One bracket holds the drive and electrics in a pool cleaner's sealed turret. Datum: the pump shaft's axis, z 0 at the motor's mounting face, z up.

- Motor: upright at y −30, can 36 × 57 mm, pilot 13 mm, two M3 screws 25 mm apart.
- Pump shaft's upper bearing: 15 mm across, z −3.5 to 1.5. Gears turn below z −5; their centre distance must hold.
- Battery: 38 × 38 × 68 mm, upright, centred at y 14, from z 5.
- Circuit board: upright, 54 × 56 mm, inner face at y 39, screws at x ±22, z 9 and 37.
- Base: four posts at (±33, ±20), with 5.4 mm spigots, and screws with 7 mm washers under their 5.5 mm heads, carry it at z −2.5. Two 3 mm dowels at (±30, 0) align it.
- A wiring loop drops in on the left, beside the battery.

The motor gives 0.12 N m stalled and warms the sealed air; keep its heat off the cells. 30,000 a year.

Motor and bearing must keep their 30 mm distance while the motor is warm, so both sit in one piece, of glass-filled PA6. It is moulded, but moulding alone doesn't place a bearing well enough. The seat is bored afterwards to 14.98 mm for a press fit, and the dowel holes are reamed to 3.02 mm.

The base is a 2.5 mm plate. A hub of 20 mm round the bearing stands above and below it. The battery has to lie over that hub, so two ribs carry it at z 5. The holes over the posts are 5.8 mm: they clear the spigots and leave the aligning to the dowels.

Four walls form the battery's cradle. Three end at z 45. The front one, toward the motor, is closed and rises to z 60, above the can, and so shields the cells. Two columns behind the cradle take the board's screws, and a fence on the left, up to z 36, keeps the wiring loop in its pocket.

CAD program (CadQuery, mm):

```python
"""Carrier."""

import math
import cadquery as cq

WALL = 2.5
SIDES = (-1, 1)
CORNERS = [(a, b) for a in SIDES for b in SIDES]
MODULE = 0.8
PINION_TEETH = 16
GEAR_TEETH = 59
MOTOR_Y = -MODULE * (PINION_TEETH + GEAR_TEETH) / 2
MOTOR_Z = 212
MOTOR_L = 57
MOTOR_HOLES = 25
BEARING_Z = (192.5, 208.5)
BEARING_D = 15
BEARING_W = 5
UPPER_SEAT_D = BEARING_D - 0.02  # N7
POSTS = [(a * 33, b * 20) for a, b in CORNERS]
DOWELS = [(s * 30, 0) for s in SIDES]
DOWEL = (3, 10)
DOWEL_BOSS = 2
DOWEL_FREE = DOWEL[0] + 0.02
BATTERY, BATTERY_AT = (38, 38, 68), (0, 14, 217)
BOARD_AT = (0, 39, 243)
BOARD_HOLES = [(a * 22, b * 14 - 8) for a, b in CORNERS]


def slope(degrees):
    return math.tan(math.radians(degrees))


def peg(d, z0, z1, x=0, y=0, draft=0.6):
    """A round boss or core pin, d across at z0, that narrows toward z1."""
    height = abs(z1 - z0)
    start, direction = cq.Vector(x, y, z0), cq.Vector(0, 0, z1 - z0)
    if draft:
        tip = d / 2 - height * slope(draft)
        solid = cq.Solid.makeCone(d / 2, tip, height, start, direction)
    else:
        solid = cq.Solid.makeCylinder(d / 2, height, start, direction)
    return cq.Workplane(obj=solid)


def ring(width, depth, r=0):
    """A rectangular outline, with round corners."""
    sketch = cq.Sketch().rect(width, depth)
    return sketch.vertices().fillet(r) if r else sketch


def pad(x0, x1, y0, y1, z0, z1, r=0, draft=0.6):
    """A rib, pad or pocket that has these sizes at z0 and narrows toward z1."""
    width, depth = abs(x1 - x0), abs(y1 - y0)
    e = abs(z1 - z0) * slope(draft)
    top = ring(width - 2 * e, depth - 2 * e, r and r - e)
    return (
        cq.Workplane("XY", origin=((x0 + x1) / 2, (y0 + y1) / 2, z0))
        .placeSketch(ring(width, depth, r), top.moved(cq.Location(cq.Vector(0, 0, z1 - z0))))
        .loft(ruled=True)
    )


def make_carrier():
    """Holds the motor, the shaft's upper bearing, the battery and the board; the motor's face lies at z = 0."""
    seat, roof = BEARING_Z[1] - MOTOR_Z, BEARING_Z[1] + BEARING_W - MOTOR_Z
    x = BATTERY[0] / 2 + 0.3
    y0 = BATTERY_AT[1] - BATTERY[1] / 2 - 0.3
    y1 = BATTERY_AT[1] + BATTERY[1] / 2 + 0.3
    shelf = BATTERY_AT[2] - MOTOR_Z

    back = BOARD_AT[1] - 0.4
    carrier = (
        cq.Workplane("XY", origin=(0, 0, -WALL))
        .polyline([(-20, -51), (20, -51), (39, -24), (39, 25), (26, back), (-26, back), (-39, 25), (-39, -24)])
        .close()
        .pushPoints([(0, MOTOR_Y)])
        .circle(6.55)
        .pushPoints([(s * MOTOR_HOLES / 2, MOTOR_Y) for s in SIDES])
        .circle(1.7)
        .pushPoints(POSTS)
        .circle(2.9)
        .extrude(WALL)
    )
    carrier = carrier.union(peg(BEARING_D + 5, -1, roof + 2)).union(peg(BEARING_D + 4.6, -1, seat))

    # the battery's cradle; its front wall rises above the motor and keeps the can's heat off the cells
    cradle = (
        pad(-x - 2.7, x + 2.7, y0 - 2.7, y1 + 2.7, -1, MOTOR_L + 3, 2, 0.55)
        .cut(pad(-x, x, y0, y1, -1, MOTOR_L + 4, 1, -0.55))
        .cut(pad(-30, 30, y0 + 6, y1 + 5, 45, MOTOR_L + 4, 0, -1))
    )
    carrier = carrier.union(cradle)

    opening = peg(BEARING_D - 2, 0, roof + 2, draft=0).intersect(pad(-9, 9, y0 + 0.3, 9, roof - 1, shelf, 0, 0))
    carrier = (
        carrier.cut(peg(UPPER_SEAT_D, seat, roof, draft=0))
        .cut(peg(BEARING_D + 0.8, seat, seat + 0.5, draft=40))
        .cut(opening)
    )

    carrier = carrier.union(pad(-38.6, -36.2, -13, 13, -1, 36))  # fence of the pocket that the harness's loop drops into
    for at in DOWELS:
        carrier = carrier.union(peg(7.6, -1, DOWEL_BOSS, *at))
        carrier = carrier.cut(peg(DOWEL_FREE, -WALL, DOWEL_BOSS, *at, draft=0))
    for s in SIDES:
        carrier = carrier.union(pad(s * 12.5, s * 14, y0 - 0.5, y1 + 0.5, -1, shelf))
    for s in SIDES:
        at = s * BOARD_HOLES[-1][0]
        post = pad(at - 2.3, at + 2.3, y1 - 3, BOARD_AT[1], -WALL, 43, 0, 0.5)
        carrier = carrier.union(post.cut(pad(-x, x, y0, y1, -1, 46, 1, -0.55)))

    board_holes = (
        cq.Workplane("XZ", origin=(0, BOARD_AT[1] + 1, BOARD_AT[2] - MOTOR_Z))
        .pushPoints(BOARD_HOLES)
        .circle(1.7 / 2)
        .extrude(7.8)
    )
    return carrier.cut(board_holes)


result = make_carrier()
```
